We need 400 a year of the piece that hangs a wheel motor and its circuit board from a small robot's body. From the axle, on the motor's mounting face, in mm: the motor, 32 across, has a pilot 9 across and 1.5 long, a magnet 6 across on its shaft that reaches 3.3 behind that face, M2.5 threads at (±8, 0) and (0, ±9.5), and leads leaving at radius 11.8, -30°; the board, 33 across, lies 6.7 behind that face, is screwed through to the threads at (0, ±9.5), and has an angle sensor on the axle, which reads the magnet, and a heat sensor at radius 11.5, 135°, reached by a soft pad 6 across. The body's pocket is 50.3 wide and 5.5 deep, from 17 to 31.6 above the axle, with a wall behind it from 21 up and M3 inserts at (±18, 25.5); the tyre runs 5 outside the mounting face, the table is 33 below the axle, and a knock pushes the wheel inward with 30 N, 25 below the axle.

The knock governs. It acts 46 mm below the edge of the backing wall, so 30 × 46 = 1,380 N mm bends the tongue. At 50 × 5.5 mm that is 5.5 MPa, modest for PETG, provided that the layers lie in the leg's plane. So it is printed flat, motor face down, which also sets every hole upright.

The tongue fills the pocket with 0.15 mm of play a side, and its end carries the body's roof. Its M3 screws are countersunk, since the tyre runs close by. A 9.2 mm hole takes the motor's pilot.

Behind, seats 1.2 mm high bring the board to 6.7 mm. A recess 1 mm deep sinks the heads of the motor's two short screws under the board. A slot leads the wires out past the board's edge, and a 6.8 mm window takes the pad. The lower end is round and stops 13 mm above the table.

The model, in build123d:

```python
"""Leg. In its motor's frame: the outer face on z = 0, the axle at the origin."""

import math
from build123d import *

M25_CLEAR = 2.9
M3_CLEAR = 3.4
LEAD_IN = 0.3
TYRE_D = 66
AXLE_Z = TYRE_D / 2
CHASSIS_TOP = 67
SIDE_Y = 28
CHEEK_H = 17
CHASSIS_ROOF = 2.4
LEG_T, LEG_R, LEG_TIP_Z, LEG_EDGE = 5.5, 26.5, 13, 0.6
TONGUE_W, TONGUE_PLAY = 50, 0.15  # play at each side and shoulder
LEG_SCREW_Y, LEG_SCREW_Z = 18, 58.5  # M3, from outside
LEG_PILOT_PLAY = 0.2
LEG_RECESS_W, LEG_RECESS = 5.4, 1  # for the motor screws
LEAD_SLOT_W, LEAD_SLOT_END = 3.6, 20
LEG_SCREWS = [(x, LEG_SCREW_Z - AXLE_Z) for x in (-LEG_SCREW_Y, LEG_SCREW_Y)]
PILOT_D = 9
BASE_SHORT = 16
BASE_LONG = 19
LEAD_TURN = -30
LEAD_R = 11.8
MOTOR_SCREWS = [(-BASE_SHORT / 2, 0), (BASE_SHORT / 2, 0)]
DRIVER_GAP = 1.2
DRIVER_BOSS_D, DRIVER_REST_D, DRIVER_REST_R = 6, 3, 14
DRIVER_SCREWS = [(0, -BASE_LONG / 2), (0, BASE_LONG / 2)]  # into the motor's own base, which centres the board's angle sensor on the shaft
PROBE_R, PROBE_TURN = 11.5, 45  # the motor's thermistor, on the board's back
GAP_PAD_ROOM = 6.8
SUNK_HEAD = (6.72, 1.86, 2)  # ISO 10642 M3


def polar(radius, degrees):
    return radius * math.cos(math.radians(degrees)), radius * math.sin(math.radians(degrees))


shoulder, middle = CHASSIS_TOP - CHEEK_H - TONGUE_PLAY - AXLE_Z, LEG_TIP_Z + LEG_R - AXLE_Z
reach = math.hypot(SIDE_Y, shoulder - middle)
x, y = polar(LEG_R, math.degrees(math.atan2(shoulder - middle, SIDE_Y) - math.acos(LEG_R / reach)))  # where the flanks meet the round
with BuildPart() as leg:
    with BuildSketch():
        with BuildLine():
            ThreePointArc((-x, middle + y), (0, middle - LEG_R), (x, middle + y))
            Polyline((x, middle + y), (SIDE_Y, shoulder), (-SIDE_Y, shoulder), (-x, middle + y))
        make_face()
    extrude(amount=-LEG_T)
    fillet(leg.edges().group_by(Axis.Z)[0].filter_by(lambda e: e.center().Y < shoulder - 1), LEG_EDGE)
    chamfer(leg.edges().group_by(Axis.Z)[-1].filter_by(lambda e: e.center().Y < shoulder - 1), LEG_EDGE - 0.1)
    with Locations((0, shoulder, 0)):  # the tongue's end carries the chassis' roof
        Box(TONGUE_W, CHEEK_H - CHASSIS_ROOF + TONGUE_PLAY, LEG_T, align=(Align.CENTER, Align.MIN, Align.MAX))
    chamfer(leg.edges().group_by(Axis.Y)[-1].filter_by(Axis.Z), 1)
    with Locations(*LEG_SCREWS):
        CounterSinkHole(M3_CLEAR / 2, SUNK_HEAD[0] / 2, counter_sink_angle=90)
    with BuildSketch(Plane.XY.offset(-LEG_T)):  # seats of the driver board
        with Locations(*DRIVER_SCREWS):
            Circle(DRIVER_BOSS_D / 2)
        with PolarLocations(DRIVER_REST_R, 2):
            Circle(DRIVER_REST_D / 2)
    extrude(amount=-DRIVER_GAP)
    CounterSinkHole((PILOT_D + LEG_PILOT_PLAY) / 2, (PILOT_D + LEG_PILOT_PLAY) / 2 + LEAD_IN, counter_sink_angle=90)
    with Locations(*MOTOR_SCREWS, *DRIVER_SCREWS):
        Hole(M25_CLEAR / 2)
    with BuildSketch(Plane.XY.offset(-LEG_T)):
        SlotCenterToCenter(BASE_SHORT, LEG_RECESS_W)
    extrude(amount=LEG_RECESS, mode=Mode.SUBTRACT)
    with BuildSketch():  # ways for the phase leads and the gap pad
        SlotCenterPoint(polar((LEAD_R + LEAD_SLOT_END - LEAD_SLOT_W / 2) / 2, LEAD_TURN), polar(LEAD_R, LEAD_TURN), LEAD_SLOT_W)
        with Locations(polar(PROBE_R, 180 - PROBE_TURN)):
            Circle(GAP_PAD_ROOM / 2)
    extrude(amount=-LEG_T, mode=Mode.SUBTRACT)

result = leg.part
```
